We need the middle body of a two-way slide: it rides forward on four guide blocks and carries a cross slide with about 11 kg on it. Datum is the centre of its underside, x across, y rearward, z up. The blocks are 34 mm wide, centred at x ±50, y ±32, each with M4 threads on a 26 mm square, 7 mm deep. On top go two roller rails, 156 x 15 x 11 mm, between y ±26 and ±41, with M4 screws at x ±21 and ±63, y ±31. A nut block meets it at z 4, with M4 threads at x ±16, y 0. At the rear, y 64, a motor bracket needs M4 threads at x 3 and 17 and 4 mm pins at x 10 and 39.5, all at z 5.5. A fixed support 30 mm wide reaches z 1 and must pass under the front half. The body's ends take both slides' stops at 1,000 N. The long slide's is a dog 14 mm wide, let 10.5 mm into the left end at y -6, with two M3 screws at z 8, 3.25 mm either side of its middle. The cross slide's are 6 mm pins at x ±54, y 7, which reach down to z 14 and travel 6 mm each way. Two sensor flags on the right need pairs of M2 threads, 5.5 mm apart about y ±58, at x 73, z 3. 60 a year.

Guide blocks and rails both need flat, parallel seats, so this is one piece milled from 6061 plate, 160 x 128 x 22 mm, then anodised.

The rail seats lie at z 11.5. Between them stands a ridge 52 mm wide, whose sides back the rails against preload. Block screws are sunk from above to leave 6 mm under their heads, so an M4 x 12 enters the blocks by 6 mm. Two pins under the left side bear on the left blocks' inner edges and set the saddle square; the right blocks follow.

A channel 49 mm wide and 4 mm deep lets the front support pass with 3 mm to spare, and gives the nut block its seat. The rear face has two pressed pins for the bracket's thrust, with screws only for clamping.

The left end is slotted for a travel stop. Both ends are tapped M4 for the cross slide's stop screws, which meet pins in two slots in the ridge.

CAD program (build123d, mm):

```python
"""Saddle."""

from math import radians, tan
from build123d import *

PITCH = {2: 0.4, 2.5: 0.45, 3: 0.5, 4: 0.7, 5: 0.8, 6: 1.0, 8: 0.75}  # M8 is the fine thread
CLEARANCE = {2: 2.4, 2.5: 2.9, 3: 3.4, 4: 4.5, 5: 5.5, 6: 6.6}
COUNTERBORE = {2: 4.3, 2.5: 5.1, 3: 6.1, 4: 7.8, 5: 9.5, 6: 11}
PRESS = -0.02
DOWEL_IN = 7


def grid(us, vs):
    return [(u, v) for u in us for v in vs]


def both(half, about=0):
    return (about - half, about + half)


BASE_W = 160
RISER_H = 52
BED_T = 15
BED_TOP = RISER_H + BED_T
RAIL_X = 50
BLOCK_H, BLOCK_W, BLOCK_Y, BLOCK_HOLES = 24, 34, 32, grid(both(13), both(13))
BLOCK_DOWELS = grid((BLOCK_W / 2 + 2 - RAIL_X,), both(BLOCK_Y))  # the saddle's reference edge on the left blocks
DOG_Y = -6
DOG_W = 14
DOG_REACH = 10.5
DOG_SCREWS = grid(both(3.25), (8,))
DOG_PLAY = 0.2  # less than its screws have, so the slot's flank takes the blow
Z_BOARD_Y = 128
Z_FLAG_Y = 58
BOARD_SPACER_L = 10
Z_FLAG_LIFT = 0.4  # carries the sensor flags clear of the screws on the sensor board below
WAY_W = 15
WAY_H = 11
WAY_OFFSET = 41
WAY_GAP = 0.5
WAY_HOLES = (-63, -21, 21, 63)
WAY_HOLE_OFFSET = 10
RIDGE = WAY_OFFSET - WAY_W
INNER_ROW = WAY_OFFSET - WAY_HOLE_OFFSET
SADDLE_Y, SADDLE_Z, TABLE_D = 165, BED_TOP + BLOCK_H, 128
SADDLE_SEAT, SADDLE_RELIEF, SADDLE_PAD_X, BLOCK_SCREW_SEAT, Z_NUT_SEAT = 11.5, 4, 73, 6, 17.5
Z_NUT_SCREW_X = 16
X_STOP_PINS = grid(both(54), (7,))
X_STOP_H = 17.5
X_BRACKET_SCREWS = grid((-16.5,), (26, 40))
X_BRACKET_DOWELS = grid((-16.5,), (3.5, 33))
X_FOOT = 22
X_DOWEL_IN = 8
FLAG_H = 6
FLAG_ROW = 16.6
FLAG_HOLES = both(2.75)


def frame(origin, x_dir, z_dir):
    return Plane(origin, x_dir=x_dir, z_dir=z_dir).location


SADDLE = Pos(0, SADDLE_Y, SADDLE_Z)
X_DRIVE = frame((43, SADDLE_Y + TABLE_D / 2 + X_FOOT, 113), (0, -1, 0), (-1, 0, 0))
Z_BOARD = frame((SADDLE_PAD_X - FLAG_H, Z_BOARD_Y, BED_TOP + BOARD_SPACER_L), (0, -1, 0), (0, 0, 1))
Z_SENSORS = Z_BOARD * Pos(0, 0, Z_FLAG_LIFT)
SIDES = {"+X": (1, 0, 0), "-X": (-1, 0, 0), "+Y": (0, 1, 0), "-Y": (0, -1, 0), "+Z": (0, 0, 1), "-Z": (0, 0, -1)}
CUT = Mode.SUBTRACT


def on(side, level, points):
    """Places on the face that looks toward side and lies at level; points give the other two coordinates."""
    k = "XYZ".index(side[1])
    return [Plane((*p[:k], level, *p[k:]), z_dir=SIDES[side]).location for p in points]


def within(place, spots):
    return [place * spot for spot in spots]


def transferred(spots, source, target):
    """A hole pattern of the piece at source, in the coordinates of its mate at target."""
    return within(target.inverse() * source, spots)


def section_plane(axis, level):
    return {"X": Plane.YZ.offset(level), "Y": Plane.XZ.offset(-level), "Z": Plane.XY.offset(level)}[axis]


def prism(axis, span, outline, mode=Mode.ADD, radius=0, bevel=0):
    """An outline extruded along an axis; a third number at a corner rounds it."""
    with BuildSketch(section_plane(axis, span[0])) as profile:
        Polygon(*[p[:2] for p in outline], align=None)
        for p in outline:
            if len(p) == 3:
                fillet(profile.vertices().sort_by_distance(p[:2])[0], p[2])
        if radius:
            fillet(profile.vertices(), radius)
        if bevel:
            chamfer(profile.vertices(), bevel)
    extrude(profile.sketch, span[1] - span[0], dir=SIDES["+" + axis], mode=mode)


def block(x, y, z, mode=Mode.ADD, along="Z", radius=0, bevel=0):
    """A block between limits; its edges along one axis may be rounded or bevelled."""
    spans = [x, y, z]
    span = spans.pop("XYZ".index(along))
    (u0, u1), (v0, v1) = spans
    prism(along, span, [(u0, v0), (u1, v0), (u1, v1), (u0, v1)], mode, radius, bevel)


def slot(axis, span, start, end, width):
    with BuildSketch(section_plane(axis, span[0])) as profile:
        SlotCenterPoint(((start[0] + end[0]) / 2, (start[1] + end[1]) / 2), end, width)
    extrude(profile.sketch, span[1] - span[0], dir=SIDES["+" + axis], mode=CUT)


def turned(outline, spots=(Location(),), mode=Mode.ADD):
    """An outline of (radius, height) revolved about the z axis of each spot."""
    with BuildPart(mode=Mode.PRIVATE) as body:
        with BuildSketch(Plane.XZ):
            Polygon(*outline, align=None)
        revolve(axis=Axis.Z)
    with Locations(*spots):
        add(body.part, mode=mode)


def rod(d, span, spots=(Location(),), mode=Mode.ADD, bore=0):
    turned([(bore / 2, span[0]), (d / 2, span[0]), (d / 2, span[1]), (bore / 2, span[1])], spots, mode)


def drill_point(d, depth):
    return [(d / 2, -depth), (0, -depth - d / 2 / tan(radians(59)))]


def bore(spots, d, depth):
    """A through hole, or one with a flat floor."""
    rod(d, (-depth, 0), spots, CUT)


def tap(spots, m, depth, through=0):
    """A tapped hole. Its core runs two pitches further, or through a wall of the thickness given."""
    core = m - PITCH[m]
    end = [(core / 2, -through), (0, -through)] if through else drill_point(core, depth + 2 * PITCH[m])
    turned([(0, 0), (m / 2, 0), (m / 2, -depth), (core / 2, -depth), *end], spots, CUT)


def tap_through(spots, m, wall):
    bore(spots, m, wall)


def counterbore(seats, m, above, below):
    """A cap screw's hole about the seat of its head."""
    head, shank = COUNTERBORE[m] / 2, CLEARANCE[m] / 2
    turned([(0, above), (head, above), (head, 0), (shank, 0), (shank, -below), (0, -below)], seats, CUT)


def dowel_hole(spots, d, depth):
    """A blind reamed hole; the drill runs a little further, and leaves a shoulder."""
    pilot = round(d) - 0.2
    turned([(0, 0), (d / 2, 0), (d / 2, -depth), (pilot / 2, -depth), *drill_point(pilot, depth + 1)], spots, CUT)


def flag_screws(flags, level):
    return on("+Y", level, [(u + du, FLAG_ROW) for u, _ in flags for du in FLAG_HOLES])


Z_FLAGS = [(Z_BOARD_Y - SADDLE_Y + Z_FLAG_Y, 1), (Z_BOARD_Y - SADDLE_Y - Z_FLAG_Y, -1)]


def x_bracket_dowels():
    return transferred(on("-X", X_FOOT, X_BRACKET_DOWELS), X_DRIVE, SADDLE)


def x_stop_screws(reach):
    spot = [(X_STOP_PINS[0][1], X_STOP_H)]
    return on("-X", -reach, spot) + on("+X", reach, spot)


def saddle_block_screws():
    return on("+Z", BLOCK_SCREW_SEAT, [(x + dx, y + dy) for x, y in grid(both(RAIL_X), both(BLOCK_Y)) for dx, dy in BLOCK_HOLES])


half_x, half_y = BASE_W / 2, TABLE_D / 2
top, land = SADDLE_SEAT + WAY_H - WAY_GAP, SADDLE_SEAT - 1
side = [(half_y, 0), (half_y, land), (WAY_OFFSET, land), (WAY_OFFSET, SADDLE_SEAT), (RIDGE, SADDLE_SEAT), (RIDGE, top)]
with BuildPart() as saddle:
    prism("X", both(half_x), side + [(-y, z) for y, z in reversed(side)])
    block(both(24.5), (-half_y - 10, 40), (0, SADDLE_RELIEF), CUT, radius=6)  # passes over the front support
    block((-half_x, -SADDLE_PAD_X), both(half_y), (0, SADDLE_RELIEF), CUT)
    block((SADDLE_PAD_X, half_x), both(half_y), (0, 6), CUT)
    for x, y in X_STOP_PINS:
        slot("Z", (top - 9, top), (x - 8, y), (x + 8, y), 8.4)
    tap_through(x_stop_screws(half_x), 4, 18)
    counterbore(saddle_block_screws(), 4, top, BLOCK_SCREW_SEAT)
    dowel_hole(on("-Z", 0, BLOCK_DOWELS), 4 + PRESS, DOWEL_IN)
    counterbore(on("+Z", Z_NUT_SEAT, grid(both(Z_NUT_SCREW_X), (0,))), 4, top, Z_NUT_SEAT)
    tap_through(on("+Z", SADDLE_SEAT, grid(WAY_HOLES, both(INNER_ROW))), 4, SADDLE_SEAT)
    tap(transferred(on("-X", X_FOOT, X_BRACKET_SCREWS), X_DRIVE, SADDLE), 4, 8)
    dowel_hole(x_bracket_dowels(), 4 + PRESS, X_DOWEL_IN)
    block((-half_x - 5, DOG_REACH - half_x), both((DOG_W + DOG_PLAY) / 2, DOG_Y), (0, top), CUT, radius=2.1)
    tap(on("-X", DOG_REACH - half_x, [(DOG_Y + y, z) for y, z in DOG_SCREWS]), 3, 8)
    tap(transferred(flag_screws(Z_FLAGS, FLAG_H), Z_SENSORS, SADDLE), 2, 4.5)
    tap(on("-Y", -half_y, grid((-9, 3), (7.5,))), 2.5, 4)

result = saddle.part
```
